Two hospital carts dock end to end. This part sits under the first and catches the second one's hook. Height above the floor there is 50 mm, so keep it thin.

Measure y rearward from its two M6 threads, which are at x = ±22 in the first cart's flat underside. That flat ends at y = 13. The hook is part of a lever 10 mm thick on the centre line. Docked, the hook comes down from above and fills y = 54 to 81 at the level of the underside, with its pulling face at 81. Behind y = 108 the lever dips below this part's level. Two rubber buffers, 30 mm thick, have their fronts at y = 151, x = ±45, and need something to meet.

Staff steer by eye, so it must guide the lever in from 20 mm off centre. Loads: a 1 kN tug, and a 400 N foot on the free end. Wet floors. 200 per year.

One flat plate can do all of it: laser-cut mild steel, 6 mm thick, tumbled, and zinc plated against wet floors.

The foot decides the thickness. It bends the plate down, away from the flat, so only the screws hold it. Its 400 N act 151 mm behind them, on a section that their 6.6 mm holes cut from 72 to 58.8 mm, 6 mm thick: 60.4 N m / 353 mm³ = 171 MPa, nearly three quarters of yield. The tug is mild by comparison, with 1,000 N on 10 x 6 mm, or 17 MPa.

A window, 16 x 35 mm, takes the hook with 1 mm of play behind its pulling face. Behind it 21 mm of plate remain to pull on.

The rear end is a fork. Its mouth is 60 mm wide, so the lever finds its way in from 25 mm off centre. It narrows to a slot of 11.2 mm, which centres the lever within 0.6 mm and lets it dip through. The fork's blunt tips, 116 mm across, end at y = 151 and meet the buffers.

The model, in build123d:

```python
"""Striker."""

from functools import cache
from math import acos, sin, tan
from build123d import *

TUB_Z = 50
STRIKER_SCREWS = [(-22, 215), (22, 215)]
PEDAL_THICK = 10
STRIKER_Y = 285
DOCK_BUFFERS = [(-45, 381), (45, 381)]
DOCK_BUFFER_D = 30
CUT = Mode.SUBTRACT
X, Y, Z = Vector(1, 0, 0), Vector(0, 1, 0), Vector(0, 0, 1)


def corner_edges(corners, closed=True):
    """Lines through corners (u, v) or (u, v, radius), with those corners rounded."""
    points, runs = [Vector(*c[:2]) for c in corners], []
    for k, (corner, p) in enumerate(zip(corners, points)):
        radius = corner[2] if len(corner) > 2 else 0
        if radius:
            a, b = (points[k - 1] - p).normalized(), (points[(k + 1) % len(points)] - p).normalized()
            half = acos(a.dot(b)) / 2
            runs.append((p + a * (radius / tan(half)), p + (a + b).normalized() * (radius / sin(half) - radius), p + b * (radius / tan(half))))
        else:
            runs.append((p,))
    edges = []
    for k, run in enumerate(runs):
        edges += [Edge.make_three_point_arc(*run)] if len(run) > 1 else []
        ahead = runs[(k + 1) % len(runs)][0]
        if (closed or k + 1 < len(runs)) and (ahead - run[-1]).length > 1e-5:
            edges.append(Edge.make_line(run[-1], ahead))
    return edges


def outline(*corners):
    turn = sum(a[0] * b[1] - b[0] * a[1] for a, b in zip(corners, corners[1:] + corners[:1]))
    return Face(Wire(corner_edges(corners if turn > 0 else corners[::-1])))


def rounded(u0, u1, v0, v1, radius=0):
    return outline((u0, v0, radius), (u1, v0, radius), (u1, v1, radius), (u0, v1, radius))


def across(axis, at):
    return {"x": Plane.YZ.offset(at), "y": Plane.XZ.offset(-at), "z": Plane.XY.offset(at)}[axis]


def pad(sketch, axis, start, end, mode=Mode.ADD, taper=0):
    way = {"x": X, "y": Y, "z": Z}[axis] * (1 if end > start else -1)
    face = across(axis, start) * sketch
    extrude(face if face.normal_at().dot(way) > 0 else -face, amount=abs(end - start), dir=way, taper=taper, mode=mode)


def rods(d, axis, start, end, *places, mode=Mode.ADD):
    way = {"x": X, "y": Y, "z": Z}[axis] * (1 if end > start else -1)
    add([Solid.make_cylinder(d / 2, abs(end - start), Plane(across(axis, start).from_local_coords(p), z_dir=way)) for p in places or [(0, 0)]], mode=mode)


def holes(d, axis, start, end, *places):
    rods(d, axis, start, end, *places, mode=CUT)


@cache
def make_striker():
    """Its fork centres the lever, its tips meet the buffers, and the hook drops into its window.

    Here the M6 threads are at y = 215, and z = 0 is the floor."""
    tip, slot = DOCK_BUFFERS[0][1] - DOCK_BUFFER_D / 2, PEDAL_THICK / 2 + 0.6
    side = [(36, 200, 5), (36, 260, 20), (58, 330, 20), (58, tip, 4), (30, tip, 3), (slot, tip - 24, 6), (slot, STRIKER_Y + 33, 2)]
    with BuildPart() as striker:
        pad(outline(*side, *[(-x, y, r) for x, y, r in side[::-1]]), "z", TUB_Z - 6, TUB_Z)
        pad(rounded(-PEDAL_THICK / 2 - 3, PEDAL_THICK / 2 + 3, STRIKER_Y - 23, STRIKER_Y + 12, 1), "z", TUB_Z - 6, TUB_Z, CUT)
        holes(6.6, "z", TUB_Z - 6, TUB_Z, *STRIKER_SCREWS)
    return striker.part


result = make_striker()
```
